We need 50,000 a year of the piece that joins a tap's cross bar to its valve stem, chromed to match and with no fastener visible from above. Measured outward from the end of a fixed cover with a 15.5 mm hole, the brass stem's spline (24 teeth, 8 mm over the tips, 6.65 mm at the roots) runs from 4.5 mm inside to its tip at 5.2 mm outside, broken by a groove 3.2 mm wide and 6.6 mm across, centred at 2 mm, for an M3 x 4 set screw. The bar crosses at 10 mm and touches the stem's tip; it is 9.5 mm thick with a knurled band 9.63 mm across and 16 mm long at its middle, and a forced handle puts 6 N m through the joint.

The stem barely leaves the cover, so a 15 mm neck reaches 5 mm inside to meet more of its spline. The neck turns with 0.25 mm of clearance all round. Its last 4 mm stay outside, and there the M3 hole is tapped, on the underside. The 4 mm screw ends 0.2 mm below the neck's surface.

It is brass, turned, cross drilled, tapped and broached, then polished and chromed with the bore masked, since plating would eat into the 0.05 mm left on each tooth flank. The broached spline runs out into the bar's 9.6 mm hole, so the broach has a free end without an extra groove. The spline is 13 mm deep from the neck's end: at 12.5 mm, the tips of the two tooth gaps beside the bar would stop 0.2 mm short of that hole.

That hole passes the bar's 9.5 mm ends and grips its knurled band. The head is 21.5 mm across, which hides the whole 16 mm band, and its front is domed by 0.5 mm.

The part in CadQuery (millimetres):

```python
"""Hub. z runs outward along the stem's axis, with the cover's end at z = 50; x points down when the tap is shut."""

from math import cos, radians, sin
import cadquery as cq

EDGE = 0.3
BARREL_FRONT = 24
COVER_L = 26
HUB_D, HUB_BACK, HUB_FRONT, HUB_BACK_R, HUB_FRONT_R = 21.5, 54, 74, 0.7, 1.2
CROWN_H, CROWN_D, CROWN_R = 0.5, 8, 80  # the front is slightly domed
HUB_NECK_D, HUB_START = 15, 45  # runs on into the cover
HUB_BORE, HUB_LEAD_D, HUB_SPLINE_END, SPLINE_PLAY = 7.1, 8.8, 58, 0.2  # the radial play leaves 0.05 on each hobbed flank
BAR_AT = 60
BAR_HOLE = 9.6
SCREW_D = 3
SCREW_AT = (BARREL_FRONT + COVER_L + HUB_BACK) / 2  # under the neck, in the gap between cover and hub
SPLINE_D = 8
SPLINE_ROOT = 6.65
SPLINE_TEETH = 24
TOOTH_TIP, TOOTH_FOOT = 1.1, 5.5  # half angles of a tooth


def radial(*points):
    """Corners of a half section, from (diameter, length) pairs."""
    return [(d / 2, z) for d, z in points]


def serration(play=0):
    """Outline of the spline."""
    tooth = [(SPLINE_ROOT, -TOOTH_FOOT), (SPLINE_D, -TOOTH_TIP), (SPLINE_D, TOOTH_TIP), (SPLINE_ROOT, TOOTH_FOOT)]
    corners = [(d / 2 + play, radians(360 * k / SPLINE_TEETH + a)) for k in range(SPLINE_TEETH) for d, a in tooth]
    return [(r * cos(a), r * sin(a)) for r, a in corners]


back, front, crown = radial((HUB_D, HUB_BACK), (HUB_D, HUB_FRONT - CROWN_H), (CROWN_D, HUB_FRONT))
outline = radial((0, BAR_AT), (HUB_BORE, BAR_AT), (HUB_BORE, HUB_START + (HUB_LEAD_D - HUB_BORE) / 2), (HUB_LEAD_D, HUB_START),
                 (HUB_NECK_D, HUB_START), (HUB_NECK_D, HUB_BACK)) + [back, front, crown, (0, HUB_FRONT)]
half = cq.Sketch().polygon(outline + outline[:1])
for corner, radius in ((back, HUB_BACK_R), (front, HUB_FRONT_R), (crown, CROWN_R)):
    half = half.reset().vertices(cq.selectors.NearestToPointSelector((*corner, 0))).fillet(radius)
half = half.reset()

hub = (
    cq.Workplane("XZ")
    .placeSketch(half)
    .revolve(360, (0, 0, 0), (0, 1, 0))
    .faces("<Z")
    .edges(cq.selectors.RadiusNthSelector(-1))
    .chamfer(EDGE)
)
spline = (
    cq.Workplane("XY", origin=(0, 0, HUB_START))
    .polyline(serration(SPLINE_PLAY))
    .close()
    .extrude(HUB_SPLINE_END - HUB_START)
)
bar_hole = cq.Workplane("YZ", origin=(0, 0, BAR_AT)).circle(BAR_HOLE / 2).extrude(HUB_D, both=True)
screw_hole = cq.Workplane("YZ", origin=(0, 0, SCREW_AT)).circle(SCREW_D / 2).extrude(HUB_NECK_D)  # M3 for the set screw

result = hub.cut(spline).cut(bar_hole).cut(screw_hole)
```
